Design the piece that holds a drone's forward camera and two lamps behind a window in its plastic shell. One per drone, 80 a year.

Datum: top of the frame plate, on the centreline, with the nose toward -y.

- Window: 106 mm wide, from 15 to 64 mm high, with an arched top.
- Shell: its outer face lies at y = -172 at 71 mm height, leans inward by 3 degrees toward the bottom, and curves with about 323 mm radius in plan. It is 2.3 mm thick.
- Seal to the shell: foam tape 3 mm thick, squeezed by a third.
- Camera: barrel 14 mm, 23 mm long, flange 24 mm and 4 mm thick; the front of the lens stands 8 mm forward of the face that the flange sits on. Lamps: barrel 12 mm, 10 mm long, flange 16 mm. All are bonded in from the front.
- The plate has holes for 3.5 mm tapping screws from below at x = ±22, y = -149.
- An upper plate, 62 to 65 mm high, is fitted later; its front edge lies at y = -153 on the centreline.
- The clamps of the two front arms, up to 62 mm high, are fitted later too; their corners reach y = -152 at x = ±48.
- The lens needs shade from above.
- Rain, -20 to 50 °C.

The seal face must follow a wall that curves and leans, which makes this awkward to mill and far too few to mould. I print it in PA12 powder.

A 3 mm back wall stands behind the window. From it a rim runs forward to 2 mm short of the shell's inner face, all round, so the 3 mm tape is squeezed evenly. The rim overlaps the window by 3.5 mm, the width of the tape.

The camera sits in the middle, 38 mm above the plate, in a 14.2 mm bore that a boss lengthens to 13 mm so that it points true. The lamps sit 35 mm to either side in 12.2 mm bores. A 3 mm brow arches over the camera and stands 14 mm forward; it clears the flange by 1 mm. The front of the lens stands 8 mm forward, so a brow of 8 mm would give it no shade; this one reaches 6 mm past it. Its ends come through the window and stand 2 mm proud of the shell, so the housing is slid forward into place once the shell is on, before the arms' clamps and the upper plate are fitted: it needs 3 mm of room behind it, and the clamps leave only 2 mm.

Two feet, 10 mm wide, reach down to the plate. Each has a 2.7 mm hole, 12 mm deep, in which the tapping screw cuts its own thread.

The model, in CadQuery:

```python
"""Nose housing. Backs the window, and holds the camera under a brow between its two lamps. The top of the frame plate is z = 745."""

import math
import cadquery as cq

ARM_Z = 776
BODY_X = 193
NOSE_Y, NOSE_CORNER_Y = -172, -108
SHELL_T = 2.3
FLOOR_Z, SEAM_Z = 742, 816
SHELL_DRAFT = 3
WINDOW_W, WINDOW_Z0, WINDOW_Z1 = 106, 760, 809
NOSE_BACK_Y, NOSE_RECESS_Y, NOSE_POD_Y = -154, -157, -144
CAMERA_Z, CAMERA_D = 783, 14
LAMP_X, LAMP_Z, LAMP_D = 35, 772, 12
BROW_W, BROW_Z0, BROW_Z1, BROW_T = 56, 786, 799, 3
NOSE_SCREWS = [(x, -149) for x in (22, -22)]
NOSE_RIM = 3.5
NOSE_GAP = 2
CLAMP_H = 31
LOWER_TOP = ARM_Z - CLAMP_H


def nose_cone(wall):
    """The drafted nose arc of the shell, set in by wall at the seam."""
    rise = NOSE_CORNER_Y - NOSE_Y
    arc_r = (BODY_X**2 + rise**2) / (2 * rise)
    height = SEAM_Z - FLOOR_Z
    top_r = arc_r - wall
    bottom_r = top_r - height * math.tan(math.radians(SHELL_DRAFT))
    return cq.Workplane(obj=cq.Solid.makeCone(bottom_r, top_r, height, cq.Vector(0, NOSE_Y + arc_r, FLOOR_Z)))


def window(grow=0):
    """The arched opening in the nose, in x and z."""
    half, low, high = WINDOW_W / 2 + grow, WINDOW_Z0 - grow, WINDOW_Z1 + grow
    points = [(-half, low), (half, low), (half, high - 24), (half - 22, high), (22 - half, high), (-half, high - 24)]
    return (
        cq.Sketch()
        .polygon(points + points[:1])
        .vertices("not <Y")
        .fillet(24)
        .reset()
        .vertices("<Y")
        .fillet(10)
        .reset()
    )


inside = nose_cone(SHELL_T + NOSE_GAP)

brow = (
    cq.Workplane("XZ", origin=(0, NOSE_RECESS_Y, BROW_Z0))
    .slot2D(BROW_W, 2 * (BROW_Z1 - BROW_Z0))
    .slot2D(BROW_W - 2 * BROW_T, 2 * (BROW_Z1 - BROW_Z0 - BROW_T))
    .extrude(14)  # 6 past the front of the lens, to shade it
    .center(0, -BROW_W / 2)
    .rect(BROW_W, BROW_W)
    .cutBlind(14)
)

pods = (
    cq.Workplane("XZ", origin=(0, NOSE_POD_Y, 0))
    .pushPoints([(0, CAMERA_Z)])
    .circle(CAMERA_D / 2 + 4)
    .pushPoints([(x, (LOWER_TOP + LAMP_Z) / 2) for x, _ in NOSE_SCREWS])
    .rect(10, LAMP_Z - LOWER_TOP)
    .extrude(NOSE_POD_Y - NOSE_BACK_Y + 1)
)
lamp_pods = (
    cq.Workplane("ZX", origin=(0, NOSE_BACK_Y, 0))
    .pushPoints([(LAMP_Z, LAMP_X), (LAMP_Z, -LAMP_X)])
    .circle(LAMP_D / 2 + 2)
    .extrude(4)
)
recess = cq.Workplane("XZ", origin=(0, NOSE_RECESS_Y, 0)).placeSketch(window(-1)).extrude(20)
bores = (
    cq.Workplane("ZX", origin=(0, NOSE_RECESS_Y, 0))
    .pushPoints([(CAMERA_Z, 0)])
    .circle((CAMERA_D + 0.2) / 2)
    .pushPoints([(LAMP_Z, LAMP_X), (LAMP_Z, -LAMP_X)])
    .circle((LAMP_D + 0.2) / 2)
    .extrude(20)
)
screws = cq.Workplane("XY", origin=(0, 0, LOWER_TOP)).pushPoints(NOSE_SCREWS).circle(2.7 / 2).extrude(12)

nose = (
    cq.Workplane("XZ", origin=(0, NOSE_BACK_Y, 0))
    .placeSketch(window(NOSE_RIM))
    .extrude(20)
    .intersect(inside)
    .union(pods)
    .union(lamp_pods)
    .cut(recess)
    .union(brow)
    .cut(bores)
    .cut(screws)
)

result = nose
```
